In a crawler's two-speed gearbox, this gear gives the fast ratio. It idles on the axle until a sliding sleeve locks it.
- It meshes 1:1 with a 27-tooth pinion, module 1.25, at 33.75 mm centres.
- In one gearbox it turns on a bronze bush, in the other on the axle itself; both measure 13.96 mm. The bush's flange, 16.5 mm across and 1.9 thick, or the axle's snap ring, 16.5 across and 1 thick, must not stand out beyond the gear's face on the sleeve's side.
- Between the washer or shoulder on one side and the sleeve's space on the other there are 6.6 mm.
- The sleeve has three round pegs, 4 mm across and 2.8 long, on a radius of 11.5 mm. Engaged, it stops 0.2 mm from the gear.
- Peak torque is 11.5 N m. Engagement happens at creeping speed and should not need a long search.
- It runs in grease.

Three pegs need only three places to enter, but then the gear might have to turn 120 degrees to find them. Six slots halve that. Each is 4.3 mm wide and runs 14 degrees along the peg circle, so a peg has time to drop in while the drive creeps. At 2.8 mm deep, a slot leaves 0.2 mm under an engaged peg.

The gear is 6.5 mm wide. A recess of 17 x 2 mm takes the flange or the snap ring, which keeps the gear in place with 0.1 mm of play there.

Peak torque puts 11.5 / 0.0169 = 680 N on the teeth, and the slots leave a rim of only 1.7 mm under the tooth roots. So the gear is case-hardening steel: turned, slotted, hobbed, then hardened and ground, with a hard skin for teeth, slots and bore.

CAD program (CadQuery, mm):

```python
"""High gear."""

import math
import cadquery as cq


def polar(radius, degrees, centre=(0, 0)):
    return centre[0] + radius * math.cos(math.radians(degrees)), centre[1] + radius * math.sin(math.radians(degrees))


LEAD_IN = 0.4
BACKLASH = 0.1
CHANGE_M = 1.25
HIGH_TEETH = 27
CHANGE_W = 6.5
JOURNAL_D = 14
GEAR_RECESS = (17, 2)
PEG_D = 4
PEG_H = 2.8
PEG_R = 11.5
PEG_ARC = 14
PEG_SLOTS = 6


def teeth(module, count):
    """An involute gear's outline, 20 degrees, with a tooth on x."""
    pitch_r, pressure = module * count / 2, math.radians(20)
    base, tip, root = pitch_r * math.cos(pressure), pitch_r + module, pitch_r - 1.25 * module

    def flank(radius, side, middle):
        roll = math.acos(base / max(radius, base))
        half = math.pi / (2 * count) - BACKLASH / (2 * pitch_r) + math.tan(pressure) - pressure - math.tan(roll) + roll
        return polar(radius, middle + side * math.degrees(half))

    start = max(base, root)
    pitch = 360 / count
    outline = cq.Workplane("XY").moveTo(*flank(root, -1, 0))
    for k in range(count):
        a = k * pitch
        outline = (
            outline.lineTo(*flank(start, -1, a))
            .threePointArc(flank((start + tip) / 2, -1, a), flank(tip, -1, a))
            .threePointArc(polar(tip, a), flank(tip, 1, a))
            .threePointArc(flank((start + tip) / 2, 1, a), flank(start, 1, a))
            .lineTo(*flank(root, 1, a))
            .threePointArc(polar(root, a + pitch / 2), flank(root, -1, a + pitch))
        )
    return outline.close()


# A bored hole with its lead-in below and the recess above
bore_r, recess_r = JOURNAL_D / 2, GEAR_RECESS[0] / 2
recess_z = CHANGE_W - GEAR_RECESS[1]
bore = (
    cq.Workplane("XZ")
    .polyline([
        (0, 0),
        (bore_r + LEAD_IN, 0),
        (bore_r, LEAD_IN),
        (bore_r, recess_z),
        (recess_r, recess_z),
        (recess_r, CHANGE_W),
        (0, CHANGE_W),
    ])
    .close()
    .revolve(360, (0, 0, 0), (0, 1, 0))
)

slot_r = (PEG_D + 0.3) / 2
slots = cq.Workplane("XY", origin=(0, 0, CHANGE_W - PEG_H))
for k in range(PEG_SLOTS):
    middle = 360 * k / PEG_SLOTS
    a, b = middle - PEG_ARC / 2, middle + PEG_ARC / 2
    slots = (
        slots.moveTo(*polar(PEG_R + slot_r, a))
        .threePointArc(polar(PEG_R + slot_r, middle), polar(PEG_R + slot_r, b))
        .threePointArc(polar(slot_r, b + 90, polar(PEG_R, b)), polar(PEG_R - slot_r, b))
        .threePointArc(polar(PEG_R - slot_r, middle), polar(PEG_R - slot_r, a))
        .threePointArc(polar(slot_r, a - 90, polar(PEG_R, a)), polar(PEG_R + slot_r, a))
        .close()
    )
slots = slots.extrude(PEG_H)

result = teeth(CHANGE_M, HIGH_TEETH).extrude(CHANGE_W).cut(bore).cut(slots)
```
